A mopping robot drives on a small turret that swivels in a round well, 31 mm in radius. You design its lower half, which closes it from below and comes off for cleaning out hair.

Datum: floor and swivel axis. A 3 mm axle lies along y at z 15. On it are two wheels, 30 mm across and 6 wide, at y ±20, and a greased gear, 20.4 mm across, between y 3 and 13. The upper half ends at z 15. It holds the upper halves of both axle bearings, at y ±15, and has a flange of 47 x 22 mm. In that flange are pilots for 2.6 mm screws at (±19, 0), and a 2.7 mm hole and a slot for locating at (18, 8) and (-18, -8).

The weight goes through the upper half; yours holds the axle when the robot is lifted, and scrapes over grit. 200,000 a year.

Splitting the turret at the axle's centre lets pan and axle drop out together after two screws. The pan is a dish, 60 mm across. The wheels' corners sweep 27.5 mm, so they clear its wall, and the dish clears the well by about 1 mm.

Its underside is 2.8 mm off the floor, with a well-rounded edge to ride over grit. The floor is 1.6 mm thick, with slots 26 x 7.4 mm for the wheels. A box in the middle keeps hair off the gear and grease off the tyres, and its ends carry the lower half bearings, bored 3.2 mm.

The screws go in from below, in deep towers that keep their heads off the floor. Two moulded 2.6 mm dowels line up the half bearings with those above. All of it draws straight up and down, so ABS is injection moulded without slides, with the sprue in the middle of the floor.

For that, the blocks of the half bearings taper upward by 0.6°, from 7 x 3.2 mm at the floor to 6.8 x 3 mm at z 15. Tapered downward from z 15, they would be 0.11 mm a side narrower at the floor, and would lock on the upper half of the mould.

The model, in FreeCAD:

```python
"""Turret pan."""

import math

import FreeCAD as App
import Part
from FreeCAD import Vector

DRAFT = 1
SLIGHT_DRAFT = 0.6  # ribs, bores and running faces
END_PLAY = 0.3
RUN = 0.2  # play of a moulded bore on its pin or shaft
BLEND = 0.8  # on the corners of the large mouldings; where two walls meet, the outside has one wall more
ROOT = 0.5  # at the roots of ribs and bosses
SCREW_HEAD = 4.9
CLEAR_D = 3
PEG_D = 2.6
WHEEL_D = 30
WHEEL_W = 6
TRACK = 40
AXLE_Z = WHEEL_D / 2
SHAFT_D = 3
TURRET_D = 60
TURRET_Z = 2.8
TURRET_T = 1.6
HOOD_L = 24.6
HOOD_W = 30
AXLE_BEARING_W = 7
TURRET_SCREW_X = 19
TURRET_DOWEL = (18, 8)


def both_sides(x, y):
    return [(x, y), (x, -y)]


def lean(height, draft=DRAFT):
    return height * math.tan(math.radians(draft))


TURRET_SCREWS, TURRET_DOWELS = ([(x, y), (-x, -y)] for x, y in ((TURRET_SCREW_X, 0), TURRET_DOWEL))


def rounded(corners):
    """A closed wire through (point, radius) corners; a radius of 0 leaves the corner sharp."""
    bends = []
    for i, (point, radius) in enumerate(corners):
        if not radius:
            bends.append([point])
            continue
        back = (corners[i - 1][0] - point).normalize()
        ahead = (corners[(i + 1) % len(corners)][0] - point).normalize()
        half = back.getAngle(ahead) / 2
        reach = radius / math.tan(half)
        middle = point + (back + ahead).normalize() * (radius / math.sin(half) - radius)
        bends.append([point + back * reach, middle, point + ahead * reach])
    edges = []
    for i, bend in enumerate(bends):
        edges.append(Part.LineSegment(bends[i - 1][-1], bend[0]).toShape())
        if len(bend) == 3:
            edges.append(Part.Arc(*bend).toShape())
    return Part.Wire(edges)


def oblong(length, width, radius, z):
    x, y = length / 2, width / 2
    return rounded([(Vector(px, py, z), radius) for px, py in ((-x, -y), (x, -y), (x, y), (-x, y))])


def prism(length, width, radius, root, end, draft=SLIGHT_DRAFT):
    """An oblong extruded from its root, drafted toward its end."""
    inset = lean(abs(end - root), draft)
    end_radius = radius - inset if radius else 0
    return Part.makeLoft([
        oblong(length, width, radius, root),
        oblong(length - 2 * inset, width - 2 * inset, end_radius, end),
    ], True, True)


def level(shape, z):
    """The edges of the shape that are centred at this height."""
    return [e for e in shape.Edges if abs(e.CenterOfMass.z - z) < 0.001]


def turned(points):
    """A section of (radius, z) points, revolved about z; a third number rounds that corner."""
    section = rounded([(Vector(p[0], 0, p[1]), p[2] if len(p) == 3 else 0) for p in points])
    return Part.Face(section).revolve(Vector(0, 0, 0), Vector(0, 0, 1), 360)


def boss(d, floor, end, draft=DRAFT, root=ROOT):
    """A round boss that flares into its floor with the radius root."""
    radius, sunk = d / 2, floor - 0.1
    return turned([(0, sunk), (radius + root + 0.1, sunk), (radius + root + 0.1, floor), (radius, floor, root), (radius - lean(end - floor, draft), end), (0, end)])


def hood(root, end, inset=0.0):
    """The box round the crown gear, at the turret's parting."""
    return prism(HOOD_L + END_PLAY - 2 * inset, HOOD_W + END_PLAY - 2 * inset, 3 - inset, root, end)


floor = TURRET_Z + TURRET_T
rim = TURRET_D / 2
pan = turned([(0, TURRET_Z), (rim - lean(9), TURRET_Z, 2 * BLEND + TURRET_T), (rim, AXLE_Z), (rim - 1.4, AXLE_Z), (rim - 1.7, floor, 2 * BLEND), (0, floor)])
pan = pan.fuse(hood(floor, AXLE_Z)).removeSplitter()
# the foot of the hood, without the long circle round the floor
pan = pan.makeFillet(BLEND, [e for e in level(pan, floor) if e.Length < HOOD_W])
cavity = hood(AXLE_Z, floor, TURRET_T)
pan = pan.cut(cavity.makeFillet(BLEND, level(cavity, floor)))

# from below: pan and axle come off for cleaning
screw_boss = boss(SCREW_HEAD + 1 + 2 * TURRET_T, floor, AXLE_Z, root=BLEND)
head_r = (SCREW_HEAD + 1) / 2
head_top = AXLE_Z - TURRET_T
head_hole = turned([(0, TURRET_Z), (head_r, TURRET_Z), (head_r - lean(head_top - TURRET_Z), head_top, ROOT / 2), (0, head_top)])
for x, y in TURRET_SCREWS:
    pan = pan.fuse(screw_boss.translated(Vector(x, y, 0))).removeSplitter()
    pan = pan.cut(head_hole.translated(Vector(x, y, 0)))
    pan = pan.cut(Part.makeCylinder(CLEAR_D / 2, TURRET_T, Vector(x, y, head_top)))

# dowels for the cap
dowel_boss = boss(3.8, floor, AXLE_Z)
peg = turned([(0, AXLE_Z), (PEG_D / 2, AXLE_Z), (PEG_D / 2, AXLE_Z + TURRET_T), (PEG_D / 2 - 0.4, AXLE_Z + TURRET_T + 0.4), (0, AXLE_Z + TURRET_T + 0.4)])
for x, y in TURRET_DOWELS:
    pan = pan.fuse(dowel_boss.translated(Vector(x, y, 0))).removeSplitter()
    pan = pan.fuse(peg.translated(Vector(x, y, 0))).removeSplitter()

wheel_slot = Part.Face(oblong(WHEEL_D - 4, WHEEL_W + 1.4, 1, TURRET_Z)).extrude(Vector(0, 0, TURRET_T))
for x, y in both_sides(0, TRACK / 2):
    pan = pan.cut(wheel_slot.translated(Vector(x, y, 0)))

rib = prism(AXLE_BEARING_W, 3.2, 0, floor - 0.5, AXLE_Z)  # rooted in the floor, so that it draws upward
for x, y in both_sides(0, HOOD_W / 2 - 0.4):
    pan = pan.fuse(rib.translated(Vector(x, y, 0))).removeSplitter()

# Each half of the turret holds half of both axle bearings.
bore_l = HOOD_W + 3
pan = pan.cut(Part.makeCylinder((SHAFT_D + RUN) / 2, bore_l, Vector(0, -bore_l / 2, AXLE_Z), Vector(0, 1, 0)))

result = pan.removeSplitter()
Part.show(result)
```
